The bell is the turning outer part of a drone's lift motor: it holds the magnets and carries the rotor head. Measure from its open rim. A magnet ring, 171 mm outside, 157 inside and 20 long, is bonded in from the rim, around a 155 mm stator whose windings reach 22.5 mm. At 26 mm the bell seats on a 26 mm washer round the shaft. The shaft's press seat is 20.07 mm in diameter, with its head bearing at 37 mm. The rotor hoop's two feet, each 24 × 11 mm, stand on a face at 30 mm, centred 37.7 mm either side of the axis, with M5 threads 6.5 mm either side of each foot's middle and a 3 mm dowel in it. A fan ring of 176.6 mm bore slips over the bell, draws air up through it and is held from below by 3.5 mm tapping screws at four points on a 56 mm radius, at 45° to the feet. Torque peaks at 45 N m, lift at 370 N, speed at 2,200 rpm. Yearly need: 480.

Everything that matters here must run true with the shaft, so the bell is turned from 6061-T6, first from the open end and then from the hub's. The holes follow on the mill.

The outside is 176 mm. The magnet seat leaves a 2.5 mm wall and ends in a shoulder at 20 mm that sets the ring's depth. The ring's bore then clears the stator by 1 mm. At full speed the magnets press outward against the wall, so the bond isn't pulled.

The roof is 4 mm thick. Each hoop foot lifts 185 N, 21.7 mm outside the hub; on a strip 24 mm wide that is 63 MPa, low for this alloy. The hub, 32 mm across, lengthens the press seat to 11 mm.

Twelve 16 mm vents on a 70 mm radius let the air through and leave 20 mm webs between them. Dowel holes centre the hoop, so its screws only clamp. Paint is masked off the seats.

CAD program (CadQuery, mm):

```python
"""Motor bell, hub upward. Its open rim lies at z = 20, so heights here are 20 more than those measured from the rim."""

import cadquery as cq

CLEAR = {3: 3.4, 4: 4.5, 5: 5.5, 6: 6.6, 8: 9}
TAPPER_CLEAR = 4
SHAFT_D = 20
BELL_D, BELL_Z, BELL_ROOF, BELL_TOP, BELL_HUB = 176, 20, 46, 50, 57
MAGNET_D = 171
MAGNET_H = 20
BELL_VENT_R, BELL_VENT_D, FAN_SCREW_R = 70, 16, 56
LUG_GAP = 64.4
LUG_T = 11
DOWEL_D = 3

BELL_OUTSIDE = [(BELL_D / 2, BELL_Z), (BELL_D / 2, BELL_TOP - 1), (BELL_D / 2 - 1, BELL_TOP), (16, BELL_TOP), (16, BELL_HUB)]
BELL_INSIDE = [(SHAFT_D / 2 + 0.5, BELL_HUB), (SHAFT_D / 2, BELL_HUB - 0.5), (SHAFT_D / 2, BELL_ROOF), (MAGNET_D / 2 - 2, BELL_ROOF), (MAGNET_D / 2 - 2, BELL_Z + MAGNET_H),
               (MAGNET_D / 2 + 0.03, BELL_Z + MAGNET_H), (MAGNET_D / 2 + 0.03, BELL_Z + 0.5), (MAGNET_D / 2 + 0.53, BELL_Z)]

bell = (
    cq.Workplane("XZ")
    .polyline(BELL_OUTSIDE + BELL_INSIDE)
    .close()
    .revolve(360, (0, 0, 0), (0, 1, 0))
)

roof = BELL_TOP - BELL_ROOF
bell = (
    bell.copyWorkplane(cq.Workplane("XY", origin=(0, 0, BELL_TOP)))
    .polarArray(BELL_VENT_R, 15, 360, 12)
    .circle(BELL_VENT_D / 2)
    .cutBlind(-roof)
    .polarArray(FAN_SCREW_R, 45, 360, 4)
    .circle(TAPPER_CLEAR / 2)
    .cutBlind(-roof)
    .rarray(2 * 6.5, LUG_GAP + LUG_T, 2, 2)
    .circle(CLEAR[5] / 2)
    .cutBlind(-roof)
    .rarray(1, LUG_GAP + LUG_T, 1, 2)
    .circle((DOWEL_D + 0.02) / 2)
    .cutBlind(-roof)
)

result = bell
```
